A hydraulic hand pump needs a screw in three of its valves, and one design should serve them all: 9,000 a year for 3,000 pumps. Each goes into an M10 x 1 hole and must let oil through its middle. Lengths run from the plane where its shoulder rests, with at most 13 mm of room towards the key. In the inlet, it seats a 4 mm ball on a 3 mm edge, 2 mm ahead of that plane in a 5.2 mm bore, and seals on a copper washer of 5 x 9 x 1, whose hole is in fact 5.2 mm, against 104 MPa. In the outlet, it holds a ball's spring, 2.7 mm across, in line. In the relief valve, it loads a spring of 8.4 mm outside and 5.6 inside with 118 N, and is turned by a 5 mm hexagon key that comes through another screw.

One shape can do all three jobs if its tip does the work. The tip is 5.1 mm across and 2 long: it enters the 5.2 bore, centres the washer and fits inside the relief spring, which bears on the shoulder around it. A 3 mm pocket in the tip holds the outlet's spring, and its rim is the inlet's seat.

I turn it from 42CrMo4 bar and broach the socket, 5 mm across flats and 6 deep. The hole for the broach is 1 mm deeper, for the chips. A 2 mm bore carries the oil on.

The body is 12.5 long, with a plain 8.8 mm nose and about 8 mm of full thread. If pressure reaches the washer's whole 9 mm, it pushes with 6.6 kN; over about 118 mm2 of thread that is 56 MPa of shear.

The part in FreeCAD (millimetres):

```python
"""Valve screw."""

import math
import FreeCAD as App
import Part
from FreeCAD import Vector

UP = Vector(0, 0, 1)
DOWN = Vector(0, 0, -1)
VALVE_THREAD = 10
VALVE_L = 12.5
VALVE_NOSE_D = 8.8
VALVE_NOSE_L = 3.2
KEY = 5
KEY_DEPTH = 6
CAGE_D = 5.2
PORT_D = 3
POCKET_L, THROAT_D, TIP_D = 2, 2, CAGE_D - 0.1  # a valve screw's tip holds its washer from inside, and a spring in its pocket


def turned(steps):
    """A solid of revolution through the corners (diameter, place along the axis)."""
    points = [Vector(d / 2, 0, at) for d, at in steps]
    profile = Part.Face(Part.makePolygon(points + points[:1]))
    return profile.revolve(Vector(0, 0, 0), UP, 360)


def drilled(at, along, d, depth, flat=False):
    """What a drill takes out."""
    drill = Part.makeCylinder(d / 2, depth, at, along)
    if flat:
        return drill
    return drill.fuse(Part.makeCone(d / 2, 0, 0.3 * d, at + along * depth, along))


def hexagon(z, key, depth):
    """A socket, sunk from z."""
    r = key / math.sqrt(3)
    points = [Vector(r * math.cos(math.radians(60 * i)), r * math.sin(math.radians(60 * i)), z) for i in range(6)]
    return Part.Face(Part.makePolygon(points + points[:1])).extrude(DOWN * depth)


def hollow_screw(bore):
    """Its shoulder lies in z = 0; its tip, below that, is a valve's seat or holds a spring."""
    return (
        turned([(bore, -POCKET_L), (TIP_D, -POCKET_L), (TIP_D, 0), (VALVE_NOSE_D, 0), (VALVE_NOSE_D, VALVE_NOSE_L), (VALVE_THREAD, VALVE_NOSE_L + 0.6),
                (VALVE_THREAD, VALVE_L - 0.6), (VALVE_NOSE_D, VALVE_L), (bore, VALVE_L)])
        .cut(drilled(Vector(0, 0, VALVE_L), DOWN, KEY + 0.1, KEY_DEPTH + 1))
        .cut(hexagon(VALVE_L, KEY, KEY_DEPTH))
    )


screw = hollow_screw(THROAT_D).cut(drilled(Vector(0, 0, -POCKET_L), UP, PORT_D, POCKET_L, flat=True))

result = screw
Part.show(result)
```
